- Guards a 10 mm wire bundle where it runs through the fast drive tube of a robot's forearm joint.
- Datum: the shoulder in the forearm's flange that the front end butts against; distances run backward from it.
- Flange seat: 21.5 mm bore, 18 mm long, with a 19 mm opening beyond the shoulder. This is the only support.
- Round it, from 20 to 72 mm, turns a shaft with a 28 mm bore; from 72 to 373 mm a tube with a 26 mm bore, at up to 3,070 rpm. They must never touch.
- The wires need protection over the whole 373 mm.
- A plastic bush is pressed over the rear end: 21.37 mm bore, 7 mm deep, 24 mm outside. It too turns inside the 26 mm bore.
- Wires may press sideways on the rear end with 10 N.
- The sleeve turns with the forearm, ±170°. Dry; 400 a year.

Held at one end only, the sleeve is a 355 mm cantilever inside a spinning bore, so stiffness decides. Steel tube of 22 × 19 mm leaves 2 mm all round in the 26 mm bore, but the bush on its rear end leaves only 1 mm. With 10 N at the free end it bends 10 × 355³ / (3 × 210,000 × 5,102) = 0.14 mm, and its own weight adds about 0.01 mm. An aluminium tube of this size would bend three times as far.

Drawn tube in S235 needs only its ends turned. The front 19 mm is reduced to 21.46 mm, to be bonded into the flange's seat against the shoulder. The play of 0.04 mm there could put the rear end 0.04 × 355 / 18 = 0.8 mm off, which with the bending nearly uses up the 1 mm round the bush. So a jig must hold the rear end within 0.2 mm of the flange's axis until the bond has set; about 0.65 mm then remains. The rear 8 mm has the same diameter and gives the bush a tight fit of 0.09 mm.

The 19 mm bore leaves the bundle loose, so that it can twist along its whole length. Both mouths are chamfered 0.4 mm for the wires.

The part in CadQuery (millimetres):

```python
"""Roll sleeve, along z: its front end, at the flange's shoulder, is at z = 52, and its rear end at z = -321."""

import cadquery as cq

J4_STAND = 34  # how far the output's face stands from the flange's seat
PLAY = 0.04
ELBOW_BACK = 142
J4_SEAT = -148
ROLL_SLEEVE_D = 22
ROLL_SLEEVE_BORE = 19
ROLL_SLEEVE_SEAT = 21.5
ROLL_SLEEVE_END = 52
ROLL_SLEEVE_EDGE = 0.4
BULKHEAD_THICK = 8
BULKHEAD_BACK = J4_SEAT - ELBOW_BACK - BULKHEAD_THICK
TUBE_START = BULKHEAD_BACK - 23

body_start = TUBE_START + 8
body_end = J4_STAND - 1

body = (
    cq.Workplane("XY")
    .workplane(offset=body_start)
    .circle(ROLL_SLEEVE_D / 2)
    .extrude(body_end - body_start)
)

sleeve = (
    cq.Workplane("XY")
    .workplane(offset=TUBE_START)
    .circle((ROLL_SLEEVE_SEAT - PLAY) / 2)
    .extrude(ROLL_SLEEVE_END - TUBE_START)
    .union(body)
    .faces(">Z")
    .workplane(origin=(0, 0, ROLL_SLEEVE_END))
    .hole(ROLL_SLEEVE_BORE)
    .faces("<Z or >Z")
    .edges()
    .chamfer(ROLL_SLEEVE_EDGE)
)

result = sleeve
```
